This small slider joins a wide key's cap to the wire that keeps the cap level. We use 20,000 a year, two under each wide key. Heights are above the switch plate with the key fully down; at rest everything that moves is 3.5 mm higher.

- Cap: a socket 4.0 mm fore and aft by 2.2 mm, 3.4 mm deep, its bottom at 12.2 mm. The cap pulls off at about 15 N.
- Guide: a fixed collar from 6.3 to 8.3 mm, opening 5.6 mm fore and aft by 2.8 mm. The slider must not come up through it when the cap is removed. The guide's snaps, 7.4 mm apart, pass down over the slider at assembly.
- Wire: 1.4 mm thick, its end at 1.75 mm. It wanders 0.6 mm either way from the middle during the stroke and must not bind, yet needs little vertical play.

At the bottom of the stroke the slider lands on the plate with up to 20 N.

Nylon PA6 is tough enough to land on the plate at every stroke and slides well on wire and collar. The part is a flat profile 2 mm thick, moulded on its side so that the wire slot draws straight out.

The base is 7.2 mm wide. It passes between the guide's snaps but catches 0.8 mm on each side under the 5.6 mm collar, so it stays behind when the cap comes off. The neck, 5.2 mm wide, runs in the collar with 0.4 mm of play.

The slot is 3.4 mm long, which gives the wire 1 mm each way, and 1.55 mm high, which leaves 0.15 mm of play. Beside it 3.8 x 2 mm of nylon carries the 20 N at under 3 MPa.

The peg is 3.8 mm tall and bottoms in the socket, so the blow goes straight down. Two crush ribs, 4.1 mm across, give the grip. The slider is alike fore and aft and can't be fitted backwards.

The model, in CadQuery:

```python
"""Cap insert. Alike fore and aft. Its base lands on the plate and is slotted for the wire; its peg bottoms in the cap's socket.

Drawn on its side: Y is the height above the switch plate with the key fully down, X runs fore and aft.
"""

from math import radians, sin
import cadquery as cq

TRAVEL = 3.5
STEM_TOP_Z = 10
DISH_Z = 10.6
CAP_WALL = 1.7
POST_H = 3.2
LEAD_IN = 0.3
CORE_PLAY, CRUSH_R, GRIP = 0.2, 0.25, 0.1  # a post's core clears its socket; only its crush ribs are tight
CAP_Z, ROOF_Z = STEM_TOP_Z - POST_H, DISH_Z - CAP_WALL
WIRE_D = 1.4
WIRE_ARM = 9
WIRE_ANGLE = 30
NOSE_PLAY, SLOT_PLAY = 0.1, 0.15
GROOVE_H = WIRE_D + NOSE_PLAY
SLOT_W = WIRE_D + SLOT_PLAY
SLOT_L = 3.4
PIVOT_Z = GROOVE_H / 2
HOOK_Z = PIVOT_Z + WIRE_ARM * sin(radians(WIRE_ANGLE))
INSERT_T, NECK_W, BASE_W, BASE_H, PEG_H = 2, 5.2, 7.2, 2.5, 3.8
SOCKET = (4, INSERT_T + CORE_PLAY)


def ribbed_post(socket, height):
    """A post for that socket, standing on its tip: a crush rib on each end."""
    length, width = socket
    along = length + GRIP - 2 * CRUSH_R
    rib = (
        cq.Workplane("XZ")
        .polyline([
            (0, LEAD_IN),
            (CRUSH_R / 4, LEAD_IN),
            (CRUSH_R, 3 * LEAD_IN),
            (CRUSH_R, height),
            (0, height),
        ])
        .close()
        .revolve(360, (0, 0), (0, 1))
    )
    return (
        cq.Workplane("XY")
        .box(length - CORE_PLAY, width - CORE_PLAY, height, centered=(True, True, False))
        .faces("<Z").edges().chamfer(LEAD_IN)
        .union(rib.translate((-along / 2, 0, 0)))
        .union(rib.translate((along / 2, 0, 0)))
    )


top = CAP_Z + ROOF_Z - TRAVEL
base = cq.Workplane("XY").box(BASE_W, BASE_H, INSERT_T, centered=(True, False, True))
neck = cq.Workplane("XY").box(NECK_W, top - PEG_H, INSERT_T, centered=(True, False, True))
slot = (
    cq.Workplane("XY")
    .center(0, HOOK_Z - TRAVEL)
    .slot2D(SLOT_L, SLOT_W)
    .extrude(INSERT_T, both=True)
)
peg = ribbed_post(SOCKET, PEG_H).rotate((0, 0, 0), (1, 0, 0), 90).translate((0, top, 0))

result = base.union(neck).cut(slot).union(peg)
```
